- Needed: 2,000 a year.
- Function: takes the tool-rotation drive of a robot forward through the middle of another turning tube.
- Measured from the rear end: a gear wheel drives it at 4 to 18 mm, and it drives a mitre gear at 358 to 370 mm. Both have 15 mm splined bores with six ribs 1.4 mm high.
- Bearings, both 15 mm bore: a ball bearing at 18 to 25 mm, and a needle and angular-contact ball bearing at 340 to 358 mm.
- A 15 mm lip seal runs on it at 26 to 33 mm.
- The surrounding tube has a 24 mm bore from 33 to 340 mm.
- Torque up to 110 N m, reversing, at about 1,020 rpm. Wind-up shows as play at the tool, so keep it low.
- Oil at the rear end, grease at the front.

The bearings, seal and gears fix 15 mm at both ends, so only the middle can be made stiff. I use 22 mm there, 1 mm clear of the tube all round. Over 303 mm it winds up 1.0° at 110 N m. At 15 mm it would be 4.8°.

The tight spot is the splines. Taking only the 12.2 mm core inside the flutes, 110 N m gives 310 MPa in shear. That rules out plain structural steel and calls for tempered 42CrMo4.

The bar is bought bright at 22 mm, so the long middle needs no machining. Only the ends are turned and fluted, and the bearing seats and the seal's track are ground. The track is plunge-ground, as spiral marks would pump oil past the lip. An 18 mm step places the front bearing's inner ring. The mitre gear is pressed on against that ring, so its thrust goes straight into the bearing, and a circlip holds the rear wheel.

CAD program (build123d, mm):

```python
"""Inner shaft. It lies along z and its front end points to +z; the rear end, from which the brief measures, is at z = -386."""

import math
from dataclasses import dataclass
from build123d import *

Z = Vector(0, 0, 1)


def polar(radius, angle):
    return radius * math.cos(math.radians(angle)), radius * math.sin(math.radians(angle))


def on(plane, points):
    return [plane.from_local_coords(p) for p in points]


def ring(plane, circle, count, start=None):
    """Points on a bolt circle; they straddle the plane's x unless start is given."""
    return on(plane, [polar(circle / 2, (180 / count if start is None else start) + 360 * k / count) for k in range(count)])


@dataclass
class Turned:
    """A turned piece from z = start: (diameter, up to z) outside and inside, with chamfered ends."""
    start: float
    outside: list
    inside: list = ()
    chamfer: float = 0.5

    @property
    def end(self):
        return self.outside[-1][1]


@dataclass
class Teeth:
    module: float
    count: int
    start: float
    end: float
    shift: float = 0

    @property
    def tip(self):
        return self.module * (self.count + 2 + 2 * self.shift)


@dataclass(frozen=True)
class Cycloid:
    """The two stages inside a main reducer."""
    bearing_d: float
    pins: int
    pin_circle: float
    pin_d: float
    throw: float
    module: float
    sun: int
    planet: int
    shift: float
    cam_d: float
    post_d: float
    post_circle: float

    @property
    def crank_radius(self):
        return self.module * (self.sun + self.planet) / 2

    @property
    def ratio(self):
        return 1 + self.pins * self.planet / self.sun


FOREARM_LENGTH = 1200
BEARINGS = {"6902": (15, 28, 7), "6804": (20, 32, 7), "6008": (40, 68, 15), "6816": (80, 100, 10), "22210": (50, 90, 23),
            "NJ202": (15, 35, 11), "NKIA5902": (15, 28, 18)}
CIRCLIPS = {12: (1, 11.5, 1.1, 1.8), 15: (1, 14.3, 1.1, 2.2), 35: (1.5, 33, 1.6, 3.9), 40: (1.75, 37.5, 1.85, 4.4), 50: (2, 47, 2.15, 5.1),
            80: (2.5, 76.5, 2.65, 7.4)}  # DIN 471: thickness, groove, groove's width, ring's width
LIP_SEALS = {15: (26, 7), 25: (40, 7), 40: (62, 7), 50: (72, 8), 58: (80, 8), 60: (90, 8), 80: (100, 10)}  # DIN 3760
RING_FIT = 0.011  # a shaft in the inner ring of a small bearing
BACKLASH = 0.12
FLUTES = 6
FLUTE_R = 2.6
FLUTE_DEPTH = 1.4
A2_GEARS = Cycloid(300, 56, 284, 8, 1.6, 2, 12, 57, 0.4, 44, 64, 176)
A3_GEARS = Cycloid(246, 56, 232, 6, 1.3, 1.5, 12, 54, 0.4, 36, 52, 144)
MAIN_SPLINE = 20
MAIN_SPLINE_L = 22
SMALL_SPLINE = 15
SMALL_SPLINE_L = 22
TUBE_SPLINE = 35
A1_PINION_TEETH = Teeth(2.5, 17, 18, 40)
A1_PINION = Turned(-MAIN_SPLINE_L, [(MAIN_SPLINE, 0), (26, A1_PINION_TEETH.start), (A1_PINION_TEETH.tip, A1_PINION_TEETH.end)])
A2_PINION_TEETH = Teeth(A2_GEARS.module, A2_GEARS.sun, 10, 28, A2_GEARS.shift)
A2_PINION = Turned(-MAIN_SPLINE_L, [(MAIN_SPLINE, A2_PINION_TEETH.start), (A2_PINION_TEETH.tip, A2_PINION_TEETH.end)])
NOSE_FACE = 751
A3_PINION_TEETH = Teeth(A3_GEARS.module, A3_GEARS.sun, 205, 223, A3_GEARS.shift)
A3_SHAFT = Turned(-MAIN_SPLINE_L, [(MAIN_SPLINE, 176), (25, 190), (15, A3_PINION_TEETH.start), (A3_PINION_TEETH.tip, A3_PINION_TEETH.end)])
DRIVE_END = 745
ROOT_START = NOSE_FACE - FOREARM_LENGTH
ROOT_FLOOR = -388
PINION_ROOM, ROLLER_W = BEARINGS["NJ202"][1:]
ROLLER_SEAT = SMALL_SPLINE + RING_FIT
WHEEL_W, WHEEL_AT = 12, {"A4": -345, "A5": -363, "A6": -382}
WHEEL_TEETH = {axis: Teeth(1.5, 105, z, z + WHEEL_W) for axis, z in WHEEL_AT.items()}
PINION_TEETH = {axis: Teeth(1.5, 19, z - 1, z + WHEEL_W + 0.5) for axis, z in WHEEL_AT.items()}


def grooved(d, z):
    """The steps of a shaft up to a circlip that bears on a face at z, from below."""
    return [(d, z - CIRCLIPS[d][2]), (CIRCLIPS[d][1], z)]


TUBE_START, MITRE_BACK, MITRE_FRONT, BIG_MITRE_BACK, REAR_BEARING = -368, 28, 16, 40, -236
HUB_D, SMALL_BEARING_W = 19, BEARINGS["6902"][2]
INNER_SEAL = TUBE_START + SMALL_BEARING_W + LIP_SEALS[15][1] + 1
INNER_FRONT, INNER_D = -MITRE_BACK - BEARINGS["NKIA5902"][2], 22  # the needles lie next to the mitre gear, and the balls take its thrust
PINION_START = DRIVE_END + 0.5 - SMALL_SPLINE_L - FOREARM_LENGTH
PINIONS = {axis: Turned(PINION_START, [*grooved(15, ROOT_START), (15, ROOT_FLOOR - ROLLER_W), (ROLLER_SEAT, ROOT_FLOOR), (HUB_D, t.start), (t.tip, t.end)])
           for axis, t in PINION_TEETH.items()}
BEND_TUBE = Turned(TUBE_START, [*grooved(TUBE_SPLINE, WHEEL_AT["A5"]), (TUBE_SPLINE, WHEEL_TEETH["A5"].end), *grooved(40, REAR_BEARING), (40, -BIG_MITRE_BACK), (TUBE_SPLINE, -MITRE_BACK)],
                   [(28, TUBE_START + SMALL_BEARING_W), (LIP_SEALS[15][0], INNER_SEAL), (24, INNER_FRONT), (BEARINGS["NKIA5902"][1] - RING_FIT, -MITRE_BACK)], 0.3)
INNER_SHAFT = Turned(-386, [*grooved(15, WHEEL_AT["A6"]), (15, INNER_SEAL + 2), (INNER_D, INNER_FRONT - 2), (18, INNER_FRONT), (ROLLER_SEAT, -MITRE_FRONT)])
GEAR_FLOOR, GEAR_TOP, COVER_FACE = 72, 88, 92
CROSS_SHAFT = Turned(MITRE_FRONT, [(ROLLER_SEAT, MITRE_BACK + ROLLER_W), (18, GEAR_FLOOR - ROLLER_W), (ROLLER_SEAT, GEAR_TOP),
                                   (CIRCLIPS[15][1], GEAR_TOP + CIRCLIPS[15][2]), (ROLLER_SEAT, COVER_FACE)])


def outline(points, at=Plane.XY):
    """A face through points (x, y), or (x, y, radius) at a rounded corner."""
    face = Face(Wire.make_polygon([p[:2] for p in points]))
    for x, y, radius in (p for p in points if len(p) > 2):
        face = face.fillet_2d(radius, [face.vertices().sort_by_distance((x, y, 0))[0]])
    return at * (face if face.normal_at().Z > 0 else -face)


def flank(start, steps, chamfer):
    """Points (radius, z) along stepped diameters, chamfered at both ends."""
    points, z = [], start
    for d, to in steps:
        points, z = [*points, (d / 2, z), (d / 2, to)], to
    (r0, z0), (r1, z1) = points[0], points[-1]
    return [(r0 - chamfer, z0), (r0, z0 + abs(chamfer)), *points[1:-1], (r1, z1 - abs(chamfer)), (r1 - chamfer, z1)]


def half_section(sizes):
    inside = flank(sizes.start, sizes.inside, -sizes.chamfer) if sizes.inside else [(0, sizes.start), (0, sizes.end)]
    return outline(flank(sizes.start, sizes.outside, sizes.chamfer) + inside[::-1], Plane.XZ)


def tooth_angle(module, count, shift, radius):
    """Half the angle that an involute tooth of 20 degrees takes up at that radius."""
    pitch, pressure = module * count / 2, math.radians(20)
    involute = lambda r: math.tan(a := math.acos(min(1, pitch * math.cos(pressure) / r))) - a
    thick = module * (math.pi / 2 + 2 * shift * math.tan(pressure)) - BACKLASH
    return math.degrees(thick / (2 * pitch) + involute(pitch) - involute(radius))


def toothed(teeth):
    """The outline of a spur gear at its first face, with a tooth on +x."""
    tip = teeth.tip / 2 + 0.05
    root = teeth.tip / 2 - 2.25 * teeth.module
    foot = max(root + 0.1, teeth.module * teeth.count / 2 * math.cos(math.radians(20)))
    step, edges = 360 / teeth.count, []
    side = [(r, tooth_angle(teeth.module, teeth.count, teeth.shift, r)) for r in (root, foot, 0.55 * foot + 0.45 * tip, tip)]
    for k in range(teeth.count):
        up, down = ([polar(r, k * step + way * a) for r, a in side] for way in (-1, 1))
        edges += [Edge.make_line(*up[:2]), Edge.make_three_point_arc(*up[1:]), Edge.make_line(up[3], down[3]), Edge.make_three_point_arc(*down[:0:-1]),
                  Edge.make_line(down[1], down[0]), Edge.make_line(down[0], polar(root, (k + 1) * step - side[0][1]))]
    return Plane.XY.offset(teeth.start) * Face(Wire(edges))


def tooth_gaps(teeth):
    """What the hob takes from a blank."""
    rim = Wire.make_circle(teeth.tip / 2 + 1, Plane.XY.offset(teeth.start))
    return Solid.extrude(Face(rim, [toothed(teeth).outer_wire()]), Z * (teeth.end - teeth.start))


def flute_circle(d):
    return d + 2 * (FLUTE_R - FLUTE_DEPTH)


def flutes(d, start, end, play=0):
    return [Solid.make_cylinder(FLUTE_R - play / 2, end - start, Plane(p)) for p in ring(Plane.XY.offset(start), flute_circle(d), FLUTES)]


def splines(sizes):
    """Diameter, from and to of the fluted ends of a shaft; each runs out into the air at its from."""
    main = [(MAIN_SPLINE, -MAIN_SPLINE_L, 0)]
    table = [(A1_PINION, main), (A2_PINION, main), (A3_SHAFT, main),
             *[(pinion, [(SMALL_SPLINE, PINION_START, PINION_START + SMALL_SPLINE_L)]) for pinion in PINIONS.values()],
             (BEND_TUBE, [(TUBE_SPLINE, TUBE_START, WHEEL_TEETH["A5"].end), (TUBE_SPLINE, -MITRE_BACK, -BIG_MITRE_BACK)]),
             (INNER_SHAFT, [(SMALL_SPLINE, INNER_SHAFT.start, TUBE_START), (SMALL_SPLINE, -MITRE_FRONT, -MITRE_BACK)]),
             (CROSS_SHAFT, [(SMALL_SPLINE, MITRE_FRONT, MITRE_BACK), (SMALL_SPLINE, COVER_FACE, GEAR_FLOOR)])]
    return next(ends for shaft, ends in table if shaft is sizes)


sizes = INNER_SHAFT
teeth = None

with BuildPart() as shaft:
    revolve(half_section(sizes), Axis.Z)
    for d, *span in splines(sizes):
        add(flutes(d, *sorted(span)), mode=Mode.SUBTRACT)
    if teeth:
        add(tooth_gaps(teeth), mode=Mode.SUBTRACT)

result = shaft.part
```
